On top of a robot mower, under the sky, a lid hinges over the screen, and next to its hinges sits the stop button. The part wanted holds both: 2,000 a year. Measure in mm from the ground under the rear axle's middle, x back, z up. It lies in a recess 140 wide, from x -72 to 8, with its floor at z 285, and is held from above by two 3.5 thread-forming screws at (-30, ±50). The lid's two knuckles, 14 wide, turn on 3 mm pins at x -58, z 306.5, y ±47; its underside passes at 154.5 radius about the axle, which is at z 162. The button is 40 across at x -26, with a 44 rim that must stop at z 300 against a spring of 7 N.

One moulding in ASA serves, since the plate sits in sunlight and its loads are a hand on the lid and 7 N from the spring. It is a 2.5 mm shell, 77 x 139 mm, whose top follows a 150.5 mm radius and so stays 4 mm under the lid.

Two pairs of lugs stand 14.6 mm apart for the 14 mm knuckles. Their holes are 2.92 mm, so the 3 mm pins press in and can't wander. A pin slide for each hinge forms them.

Round the button a 46 mm collar reaches down to z 300, where the button's rim meets it. Its 40.5 mm bore leaves 0.25 mm all round. The plate therefore holds the button in, and removing two screws frees button and spring.

The screws sit in 7.4 mm wells whose 2.5 mm floors rest on the recess, so they clamp solid plastic and not the hollow shell.

CAD program (build123d, mm):

```python
"""Hinge plate."""

import math
from build123d import *

CUT = Mode.SUBTRACT
SIDES = (-1, 1)  # left, right
THIN = 2.5  # small mouldings
DRAFT = math.tan(math.radians(1.5))
PIN_DRAFT = math.tan(math.radians(0.7))  # bosses, ribs and bores
THIN_COVE = THIN / 2
AXLE_Z = 162  # rear axle and body pivot; the rear tyre's radius


def polar(r, angle, about=(0, 0)):
    return about[0] + r * math.cos(math.radians(angle)), about[1] + r * math.sin(math.radians(angle))


def pairs(*spots):
    return [(x, side * y) for x, y in spots for side in SIDES]


def oblong(x0, x1, y0, y1, r=0):
    return [(x0, y0, r), (x1, y0, r), (x1, y1, r), (x0, y1, r)]


def outline(corners, z=0, inset=0):
    """A closed wire through corners (x, y, radius), moved inward by inset."""
    spots = [Vector(c[0], c[1], z) for c in corners]
    hand = math.copysign(1, sum(a.cross(b).Z for a, b in zip(spots, spots[1:] + spots[:1])))
    runs = []
    for k, corner in enumerate(corners):
        into, out = (spots[k] - spots[k - 1]).normalized(), (spots[(k + 1) % len(spots)] - spots[k]).normalized()
        turn = math.atan2(into.cross(out).Z, into.dot(out))
        left = Vector(-into.Y - out.Y, into.X + out.X).normalized()
        tip = spots[k] + left * (hand * inset / math.cos(turn / 2))
        if len(corner) > 2 and corner[2]:
            r = max(corner[2] - inset * hand * math.copysign(1, turn), 0.3)
            leg = r * abs(math.tan(turn / 2))
            runs.append((tip - into * leg, tip + left * math.copysign(r / math.cos(turn / 2) - r, turn), tip + out * leg))
        else:
            runs.append((tip,))
    edges = []
    for run, after in zip(runs, runs[1:] + runs[:1]):
        edges += [Edge.make_three_point_arc(*run)] if len(run) == 3 else []
        edges.append(Edge.make_line(run[-1], after[0]))
    return Wire(edges)


def tier(plan, *levels):
    """A drafted body on a plan, through levels (z, inset)."""
    return Solid.make_loft([outline(plan, z, inset) for z, inset in levels], ruled=True)


def drafted(plan, root, tip, slope=DRAFT, inset=0):
    """A plan at the height root, which narrows toward the height tip."""
    return tier(plan, *sorted([(root, inset), (tip, inset + slope * abs(tip - root))]))


def across(profile, y0, y1):
    """A side profile (x, z, radius), extruded along y."""
    return Solid.extrude(Pos(0, y0, 0) * (Plane.XZ * Face(outline(profile))), (0, y1 - y0, 0))


def rod(d, z0, z1, at=(0, 0)):
    return Solid.make_cylinder(d / 2, abs(z1 - z0), Plane((*at, min(z0, z1))))


def post(d, tip, root, at=(0, 0), slope=PIN_DRAFT):
    """A boss or a core pin: d across at the height tip, and wider toward its root."""
    return Solid.make_cone(d / 2, d / 2 + slope * abs(root - tip), abs(root - tip), Plane((*at, tip), z_dir=(0, 0, root - tip)))


def rib(a, b, tip, root, thick=1.4):
    """A rib from a to b, thick at its free edge."""
    run = Vector(*b) - Vector(*a)
    bar = drafted(oblong(0, run.length, -thick / 2, thick / 2), tip, root, -PIN_DRAFT)
    return Pos(*a) * Rot(0, 0, math.degrees(math.atan2(run.Y, run.X))) * bar


def facing(at, way, x_dir=None):
    """A place whose z points along way."""
    return Plane(at, z_dir=way, x_dir=x_dir or ((0, 1, 0) if abs(way[0]) > 0.99 else Vector(1, 0, 0) - Vector(way) * way[0])).location


def outward(x, y, z, side):
    """A place on one side whose z points away from the middle and whose y points up."""
    return facing((x, side * y, z), (0, side, 0), (-side, 0, 0))


def roofed(body, roof, radius, above):
    """What of body lies under roof, with the edges round its top rounded."""
    solid = (body & roof).solid()
    tops = [f for f in solid.faces() if f.bounding_box().min.Z > above]
    edges = [e for f in tops for e in f.edges()]
    return solid.fillet(radius, [e for e in edges if edges.count(e) == 1])


PLATE_Z = 285
STOP_X = -26
STOP_D = 40
PLATE_SCREWS = pairs((-30, 50))


def drum(r, y0=-90, y1=90):
    """A cylinder about the axle."""
    return Solid.make_cylinder(r, y1 - y0, Plane((0, y0, AXLE_Z), x_dir=(0, 0, -1), z_dir=(0, 1, 0)))


PLATE_PLAN, PLATE_R = oblong(-71, 6, -69.5, 69.5, 5), 150.5
HINGE_X = -58
HINGE_Z = 306.5
HINGE_Y = 47
HINGE_W = 14
HINGE_SEAT = 2.92
DIMPLES = [polar(r, a, (STOP_X, 0)) for r in (25, 28.5) for a in range(-96, 97, 12)]  # round the stop button
STOP_RIM = 300  # the button's rim stops under the plate's collar


def plate_form(t=0):
    return drafted(PLATE_PLAN, PLATE_Z - t, 320, inset=t) & drum(PLATE_R - t)


def hinge_holes(d, side):
    return outward(HINGE_X, HINGE_Y, HINGE_Z, side) * rod(d, -13, 13)


cheeks = [side * HINGE_Y + way * (HINGE_W / 2 + 2.4) for side in SIDES for way in SIDES]
lug = [(HINGE_X - 6, 297), (HINGE_X + 6, 297), (HINGE_X + 4.3, HINGE_Z + 4.5, 3.8), (HINGE_X - 4.3, HINGE_Z + 4.5, 3.8)]
with BuildPart() as plate:
    add(plate_form())
    add([across(lug, y - 3, y + 3) & drafted(oblong(-80, -40, y - 2.1, y + 2.1), 297, 312, PIN_DRAFT) for y in cheeks])
    add([rib((-67, y), (-52, y), 320, 290) & drum(PLATE_R + 3) for y in (-8, 8)])  # ribs ahead of the stop button
    add(roofed(drafted(PLATE_PLAN, PLATE_Z - THIN, 320, inset=THIN), drum(PLATE_R - THIN), THIN_COVE, PLATE_Z), mode=CUT)
    add([b & drum(PLATE_R - 1) for b in (post(STOP_D + 6, STOP_RIM, 315, (STOP_X, 0)), *[post(11.4, PLATE_Z, 315, s) for s in PLATE_SCREWS])])
    fillet(plate.edges(Select.NEW), THIN_COVE)
    add(Compound([post(2, 300, 315, s) for s in DIMPLES]) - drum(PLATE_R - 0.7), mode=CUT)
    add([post(STOP_D + 0.5, STOP_RIM, 316, (STOP_X, 0)), *[h for s in PLATE_SCREWS for h in (post(7.4, PLATE_Z + THIN, 316, s), rod(3.9, PLATE_Z, PLATE_Z + 4, s))],
         *[hinge_holes(HINGE_SEAT, side) for side in SIDES]], mode=CUT)

result = plate.part
```
